Two copper loops in a welding gun's plus line meet at this block. It passes 2.74 kA steady from one to the other and draws off their heat: each loop loses 75 W, half of it toward the block.

Datum: fulcrum; x right, u rearward, v up.
- Lower loop: bar 35 × 10, lying on a face at v = -157; M8 screws from above at u = -66, x = 103.5 and 122.5.
- Upper loop: bar 35 × 10, against a face at x = 150; M8 screws at v = -168, u = -41.5 and -60.5.
- Water: 2 l/min at up to 6 bar. G1/4 hose tails lead out below at x = 112, u = -10, v = -180, and in from the rear at x = 112, u = 11, v = -126.
- A lid, 32 × 42, closes the top of the water way at v = -100, over x = 112, u = -10. It has an O-ring, 14 × 2, and M5 screws at x ±10, u ±15 from there.

Needed: 120 a year.

Copper carries both the current and the heat, so the block is milled from solid. It is an L, 54.5 mm wide. The low toe, 23 mm thick, takes the lower loop on top and the upper loop on its side, so the current crosses only a short piece. All four M8 threads are cut in the toe.

The tall part behind holds the water. An 11.8 mm way runs straight through from bottom to lid and can be cleaned with the lid off. A cross hole meets it from the rear. The 75 W flow about 50 mm through 1,250 mm² of toe, a drop of some 8 K, and warm the water by 0.5 K.

The O-ring sits in a recess 18 mm wide and 1.55 mm deep, which squeezes its cord by 0.45 mm.

The part in build123d (millimetres):

```python
"""Shunt block."""

import math
from build123d import *

G_EIGHTH, G_QUARTER, R_THREE_EIGHTHS = 9.728, 13.157, 16.662  # ISO 228 and ISO 7 pipe threads
PITCH = {3: 0.5, 4: 0.7, 5: 0.8, 6: 1, 8: 1.25, 10: 1.5, G_EIGHTH: 0.907, G_QUARTER: 1.337, R_THREE_EIGHTHS: 1.337}
TAP_DRILL = {3: 2.5, 4: 3.3, 5: 4.2, 6: 5, 8: 6.8, 10: 8.5, G_EIGHTH: 8.8, G_QUARTER: 11.8, R_THREE_EIGHTHS: 15.25}
DRILL_POINT = 140
BOLT_PITCH = 19  # of two M8 screws with their washers
CORNER_R = 11
TERMINAL_V = -257
BUS_T = 16
BUS_TOP = TERMINAL_V + BUS_T
SHUNT_W, SHUNT_T = 35, 10
LOWER_X = 113
LOWER_R = 47
LOWER_HOLE = 17
LOWER_AT = (-83, BUS_TOP + LOWER_R)
UPPER_X = 122
UPPER_AT = (-51, -128)
UPPER_R = 38
UPPER_HOLES = (12, 40)
BLOCK_X = (LOWER_X - SHUNT_W / 2, UPPER_X + UPPER_R - SHUNT_T)
BLOCK_SEAT = LOWER_AT[1] + LOWER_R - SHUNT_T
BLOCK_FRONT, BLOCK_STEP, BLOCK_REAR, BLOCK_BOTTOM, BLOCK_TOP = -79, -31, 11, -180, -100
BLOCK_WAY, BLOCK_OUT_V = (112, -10), -126
LID_SCREWS = (10, 15)
LID_SEAL = (14, 2)
LID_SEAL_DEPTH = 1.55
PORT_DEPTH = 11
X, Y, Z = Vector(1, 0, 0), Vector(0, 1, 0), Vector(0, 0, 1)
DOWN = (Align.CENTER, Align.CENTER, Align.MAX)
SIDES = (1, -1)


def four(a, b):
    return [(a, b), (-a, b), (-a, -b), (a, -b)]


def facing(point, way):
    """A place whose z points along way."""
    return Plane(origin=point, z_dir=way).location


def belt(plane, stations):
    """A face bounded by arcs and their tangents. Stations run anticlockwise: (centre, centre, radius), negative where hollow."""
    runs = []
    for (*start, r0), (*end, r1) in zip(stations, stations[1:] + stations[:1]):
        span = Vector(*end) - Vector(*start)
        along, sine = span.normalized(), (r0 - r1) / span.length
        out = along.cross(Z) * math.sqrt(1 - sine**2) + along * sine
        runs.append((Vector(*start) + out * r0, Vector(*end) + out * r1, Z.cross(out)))
    with BuildSketch(plane) as sketch:
        with BuildLine():
            for (start, end, way), (after, _, _) in zip(runs, runs[1:] + runs[:1]):
                if (end - start).length > 1e-6:
                    Line(start, end)
                if (after - end).length > 1e-6:
                    TangentArc(end, after, tangent=way)
        make_face()
    return sketch.sketch


def outline(plane, corners):
    """A face through corners, anticlockwise: (a, b), or (a, b, radius) where it is rounded."""
    stations = []
    for before, corner, after in zip(corners[-1:] + corners, corners, corners[1:] + corners[:1]):
        here = Vector(*corner[:2])
        into, out = (here - Vector(*before[:2])).normalized(), (Vector(*after[:2]) - here).normalized()
        radius = math.copysign(corner[2], into.cross(out).Z) if corner[2:] else 0
        centre = here + Z.cross(into + out) * (radius / (1 + into.dot(out)))
        stations.append((centre.X, centre.Y, radius))
    return belt(plane, stations)


def hole(points, way, d, depth, point=False):
    """Holes whose mouths lie at points and look along way."""
    with Locations(*[facing(p, way) for p in points]):
        Cylinder(d / 2, depth, align=DOWN, mode=Mode.SUBTRACT)
        if point:
            with Locations((0, 0, -depth)):
                Cone(0, d / 2, d / 2 / math.tan(math.radians(DRILL_POINT / 2)), align=DOWN, mode=Mode.SUBTRACT)


def tapped(points, way, d, depth, drilled=None):
    """Blind tapped holes."""
    hole(points, way, d, depth)
    hole(points, way, TAP_DRILL[d], drilled or depth + 3 * PITCH[d], point=True)


LOWER_SCREWS = [(LOWER_X + s * BOLT_PITCH / 2, LOWER_AT[0] + LOWER_HOLE) for s in SIDES]
CROSS_BUS_SCREWS, UPPER_SCREWS = ([(UPPER_AT[0] + s * BOLT_PITCH / 2, UPPER_AT[1] - down) for s in SIDES] for down in UPPER_HOLES)

x, u = BLOCK_WAY
with BuildPart() as body:
    corners = [(BLOCK_FRONT, BLOCK_BOTTOM, 2), (BLOCK_REAR, BLOCK_BOTTOM, 5), (BLOCK_REAR, BLOCK_TOP, 2), (BLOCK_STEP, BLOCK_TOP, 2), (BLOCK_STEP, BLOCK_SEAT, CORNER_R), (BLOCK_FRONT, BLOCK_SEAT, 2)]
    extrude(outline(Plane.YZ.offset(BLOCK_X[0]), corners), BLOCK_X[1] - BLOCK_X[0])
    hole([(*p, BLOCK_SEAT) for p in LOWER_SCREWS], Z, 8, BLOCK_SEAT - BLOCK_BOTTOM)
    tapped([(BLOCK_X[1], *p) for p in UPPER_SCREWS], X, 8, 15, 18)
    hole([(x, u, BLOCK_TOP)], Z, LID_SEAL[0] + 2 * LID_SEAL[1], LID_SEAL_DEPTH)
    hole([(x, u, BLOCK_TOP)], Z, TAP_DRILL[G_QUARTER], BLOCK_TOP - BLOCK_BOTTOM)
    tapped([(x + dx, u + du, BLOCK_TOP) for dx, du in four(*LID_SCREWS)], Z, 5, 10)
    hole([(x, u, BLOCK_BOTTOM)], -Z, G_QUARTER, PORT_DEPTH)
    tapped([(x, BLOCK_REAR, BLOCK_OUT_V)], Y, G_QUARTER, PORT_DEPTH - 1, BLOCK_REAR - u - 2.5)

result = body.part
```
